The suit hangs on a fabric waist belt, and this part is what the wearer feels on its inside. One per suit, 200 a year.

The belt's inner face is flat for 110 mm across the back. It turns each flank at 85 mm radius, runs straight for 90 mm, and turns to the front at 67 mm radius for another 64 degrees, where the padded length ends. The belt is 120 mm high at the back and tapers along the straight sides to 80 mm at the front.

Three metal plates, each 12 × 25 mm and 1.5 thick, lie against that inner face with two M3 button heads on each, 16 mm apart and 1.7 mm high. Two plates lie level at the middle of the back, 14 mm above and 34 mm below the belt's middle. One stands upright on the left side, 57 mm forward of the flank's curve.

The wearer must not feel them. Expect sweat and all-day wear.

Plate and screw head together stand 3.2 mm off the belt. A 5 mm foam lining leaves 1.8 mm above them, but only while it is not pressed: squeezed by 36%, it is level with the screw heads.

The material is a foam laminate with nylon cloth on both faces; the cloth takes the pull and the rubbing. It is cut flat on a laser, which also seals the edges, and then set over a form to the belt's curve.

The lining follows the belt's height, 120 mm at the back and 80 mm at the front, so no bare edge touches the wearer. It is about 700 mm long at mid-thickness and is sewn to the belt.

Each plate gets two 21 mm holes, 16 mm apart. They overlap into one opening about 37 mm long, with a waist of 13.6 mm, which takes the 12 × 25 mm plate and lets a key reach both screws.

These openings go right through the 5 mm lining. Left bare, they let the wearer feel plate and screws wherever the foam gives by 1.8 mm, or the body sinks that far into an opening. So each opening has a flap of 3 mm foam laminate, 60 × 45 mm, on the wearer's side. Squeezed by 36%, the flap still lays 1.9 mm of foam over the screw heads, and up to that squeeze it is pressed no harder over them than beside them, so the wearer feels foam and not metal.

Each flap laps its opening by at least 11.5 mm all round. It is sewn on along one long edge, at the back the upper one, and closed along the other with 10 mm hook-and-loop tape, so that a key still reaches the screws. All three lie on straight lengths of the band, and are drawn closed.

The part in CadQuery (millimetres):

```python
"""Belt lining. The origin is at its left front end, at middle height and mid-thickness; there x runs along the band toward the back, y down and z toward the wearer."""

import math
import cadquery as cq

BELT_ANCHORS = (-24, 24)
REMOTE_AT = (28, -103)
REMOTE_MOUNT = -20
PAD = 3  # thickness of padded straps
ANCHOR_HOLES = [(0, -8), (0, 8)]
BELT_T, BELT_X, BELT_BACK_W, BELT_FRONT_W = 8, 10, 120, 80
BELT_BACK, BELT_FRONT = (55, -26, 84), (73, -116, 66)  # its rounds: y, z, radius
BELT_END = 64  # the pad ends this far round from the flank, 680 long


def stations(steps):
    """Where each straight of a strap ends. A step is (straight, width, angle, radius)."""
    at, found = cq.Location(), []
    for run, _, angle, radius in steps:
        found.append(at * cq.Location((run, 0, 0)))
        at = found[-1] * cq.Location((0, 0, radius), (0, 1, 0), -angle) * cq.Location((0, 0, -radius))
    return found


def strap(steps, thick, holes=()):
    """A band that starts along x, with its middle on z = 0. A hole is (step, before that straight's end, across, diameter)."""
    band, last, ends = cq.Workplane("XY"), steps[0][1], stations(steps)
    for at, (run, width, angle, radius) in zip(ends, steps):
        straight = (
            cq.Workplane("XY", origin=(0, 0, -thick / 2))
            .polyline([(-run, -last / 2), (0, -width / 2), (0, width / 2), (-run, last / 2)])
            .close()
            .extrude(thick)
        )
        band = band.union(straight.val().moved(at))
        if angle:
            bend = cq.Workplane("YZ").rect(width, thick).revolve(angle, (0, radius), (-1, radius))
            band = band.union(bend.val().moved(at))
        last = width
    for step, before, across, d in holes:
        rod = cq.Workplane("XY").cylinder(thick * 1.2, d / 2)
        band = band.cut(rod.val().moved(ends[step] * cq.Location((-before, across, 0))))
    return band


def wound(rounds):
    """Steps of a band that lies square to x and is drawn tight over rounds (y, z, radius, width)."""
    heads, runs = [], []
    for (y0, z0, r0, _), (y1, z1, r1, _) in zip(rounds, rounds[1:]):
        span = math.hypot(y1 - y0, z1 - z0)
        heads.append(math.degrees(math.atan2(z1 - z0, y1 - y0) - math.asin((r1 - r0) / span)))
        runs.append(math.sqrt(span ** 2 - (r1 - r0) ** 2))
    turns = [(b - a) % 360 for a, b in zip(heads, heads[1:])] + [0]
    return [(run, r[3], turn, r[2]) for run, turn, r in zip(runs, turns, rounds[1:])]


def both_sides(rounds):
    return rounds + [(-y, *rest) for y, *rest in rounds[::-1]]


BELT_SCREWS = [(x, y) for x in BELT_ANCHORS for _, y in ANCHOR_HOLES]
BELT_TIP = cq.Location((0, *BELT_FRONT[:2]), (1, 0, 0), -BELT_END)
front_r, back_r = BELT_FRONT[2] - PAD / 2, BELT_BACK[2] - PAD / 2
tip_at = (BELT_TIP * cq.Location((0, front_r, -2))).toTuple()[0][1:]
LINING_STEPS = wound(both_sides([
    (*tip_at, 0, BELT_FRONT_W),
    (*BELT_FRONT[:2], front_r, BELT_FRONT_W),
    (*BELT_BACK[:2], back_r, BELT_BACK_W),
]))

remote_before = BELT_BACK[1] - REMOTE_AT[1] + REMOTE_MOUNT
belt_holes = [(2, BELT_BACK[0] + y, BELT_X - x) for x, y in BELT_SCREWS] + [(1, remote_before, y) for _, y in ANCHOR_HOLES]
lining_holes = [(*place, 21) for place in belt_holes]  # the strap plates lie sunk in the foam

PLATE_FLAP = (60, 45, 3)  # it covers a strap plate's opening on the wearer's side, and is drawn closed
PLATE_FLAPS = [(2, BELT_BACK[0], BELT_X - x, 0) for x in BELT_ANCHORS] + [(1, remote_before, 0, 90)]  # step, before that straight's end, across, turn

flap = cq.Workplane("XY").box(*PLATE_FLAP, centered=(True, True, False))
lining = strap(LINING_STEPS, BELT_T - PAD, lining_holes)
for step, before, across, turn in PLATE_FLAPS:
    place = cq.Location((-before, across, (BELT_T - PAD) / 2), (0, 0, 1), turn)
    lining = lining.union(flap.val().moved(stations(LINING_STEPS)[step] * place))

result = lining
```
